A screw actuator hangs on a cross bar by a clevis, which is made of two equal lugs. You are designing the lug.

- It is welded to the actuator's rear cover, a 10 mm steel plate whose face is 30 mm from the pin's axis. The cover can be slotted.
- Pin: 19.96 mm diameter, upright, through both lugs and the bar between them.
- The actuator pulls with 6 kN, square to the cover; one lug takes up to 3.1 kN.
- The bar swings by a degree or so about the pin. It is 45 mm wide, so its front edge comes to 7.5 mm from the cover.
- Nothing limits the lug's width up to 100 mm.

600 pieces a year, in a dry indoor vehicle.

With 3.1 kN in plain tension a small plate will do, so I laser-cut the lug from 10 mm S355. A 22 mm radius round the finished 20 mm hole leaves 12 mm on each side, and the net section sees 3,100/(24 × 10) = 13 MPa.

The flanks widen from the eye to 72 mm at the cover. The longer foot gives more weld and steadies the lug against sideways pull.

A tab in the middle of the foot, 30 mm wide, enters the cover by 8 of its 10 mm. Both lugs are then located by their slots, and 2 mm remain behind the tab for a plug weld.

The slots alone don't line the holes up for the pin. With 0.2 mm of play round each tab the two holes can lie 0.4 mm apart, and the pin has only 0.04 mm of play in a 20 mm hole. So the hole is laser-cut to 18 mm, and both lugs are bored to 20 H7 in one setting after they are welded to the cover. A hole that lies 0.2 mm off still has 0.8 mm to bore on its thin side.

The part in OpenSCAD (millimetres):

```openscad
// Clevis lug.

$fn = 96;

TAB_SHORT = 1;
PIN_D = 20;
BORE_STOCK = 2;  // the hole is cut that much smaller, and both lugs are bored to PIN_D in one setting after welding
LUG_T = 10;
CLEVIS_Y = 225;
GEAR_CASE_Y = 185;
GEAR_COVER_T = 10;

CLEVIS_TAB = 30;

root = GEAR_CASE_Y + GEAR_COVER_T - CLEVIS_Y;

module lug() {
    linear_extrude(LUG_T)
        difference() {
            union() {
                hull() {
                    polygon([[-36, root], [36, root], [0, 0]]);
                    circle(r = 22);
                }
                translate([0, root])
                    square([CLEVIS_TAB, 2 * (GEAR_COVER_T - 2 * TAB_SHORT)], center = true);
            }
            circle(d = PIN_D - BORE_STOCK);
        }
}

lug();
```
